- Keeps a stack of meal boxes from sliding backward off its lift platform. It is carried by the cabinet's door, so that the way is free when the door opens.
- Datum: the inside of the door's face, forward into the cabinet; x from the centre line.
- Two stacks at x = ±146, each 234 wide, from 540 to 1,160 high. Their rear faces are 188 ahead of the datum. The platform's rear edge, which moves up and down, is 179.7 ahead.
- The door's hinge axis: x = -356, 100 ahead. The fin swings in and out through a hatch whose edges are at x = ±268. A divider stands at x = 0.
- Load: up to 35 N when the robot brakes or climbs, from a stack of twelve 0.6 kg boxes and a second one that leans on it.
- The door's face is 0.8 mm steel, and the fin stays on it for good.
- One magnetic catch with a switch holds the door shut, at x = 332. It holds 2 kg, about 20 N.
- 200 a year.

The fin only has to stand close behind the boxes, so it is one strip of 0.8 mm DC01, laser cut and bent twice into a Z. It welds to the door without burning through, since both sheets are equally thin.

It is 620 mm high, the full height of the stack. A 20 mm foot lies on the door, a web reaches forward, and a 30 mm toe faces the boxes. The toe's front is 175.8 mm from the door, about 4 mm short of the platform, which passes freely. A box can slide back 12 mm and then overhangs the platform by only 4.

The push runs along the web, where the sheet is stiff.

From there it goes through the door to the catch, which is too weak. With 35 N on each fin, 502 and 210 mm from the hinge axis, the catch at 688 mm must hold 35 × (502 + 210) / 688 = 36 N, and it holds 20. With this catch alone, the stacks can push the door open and slide off. So the door's designer is asked for a spring latch at the free edge, with its keeper on the cabinet. It hooks in at about x = 332, some 800 high and clear of the catch, and is good for 200 N. That is over five times the steady 36 N, since the boxes arrive with a knock. It must hook in by itself as the door shuts, because the catch's switch can't tell whether it has. The magnetic catch can stay for that switch. The fin needs no change for the latch, but the cabinet must not carry meals without it.

On the swing, the toe's far corner is about 537 mm from the hinge axis. It crosses the hatch at x = 181, well inside the edge at 268. The left fin passes at x = -104, clear of the divider. So the same part serves both sides, unmirrored.

The model, in build123d:

```python
"""Door fin. It reaches through the hatch and stands behind the rear stack.

y = 0 is the inside of the door's face, and -y points forward into the cabinet.
x = 0 is the middle of the stack, and z = 0 lies 540 high.
"""

from build123d import *

STACK_Z = (540, 1160)
STACK_T = 0.8
FIN = (20, 175, 30)
Z = Vector(0, 0, 1)


def folded(plane, path, thickness, radius=None):
    """A bent sheet's section: path is one face, and the metal lies to its left."""
    path, radius = [Vector(p) for p in path], radius or thickness
    lefts = [Z.cross((b - a).normalized()) for a, b in zip(path, path[1:])]
    other = [p + (a + b) * thickness / (1 + a.dot(b)) for p, a, b in zip(path, lefts[:1] + lefts, lefts + lefts[-1:])]
    with BuildSketch(plane) as section:
        with BuildLine():
            Polyline(*path, *other[::-1], close=True)
        make_face()
        for p, q, a, b in zip(path[1:], other[1:], lefts, lefts[1:]):
            outer, inner = (p, q) if a.cross(b).Z > 0 else (q, p)
            fillet(section.vertices().sort_by_distance(inner)[0], radius)
            fillet(section.vertices().sort_by_distance(outer)[0], radius + thickness)
    return section.sketch


foot, deep, toe = FIN
with BuildPart() as fin:
    extrude(folded(Plane.XY, [(toe, -deep), (0, -deep), (0, 0), (-foot, 0)], STACK_T), amount=STACK_Z[1] - STACK_Z[0], dir=Z)

result = fin.part
```
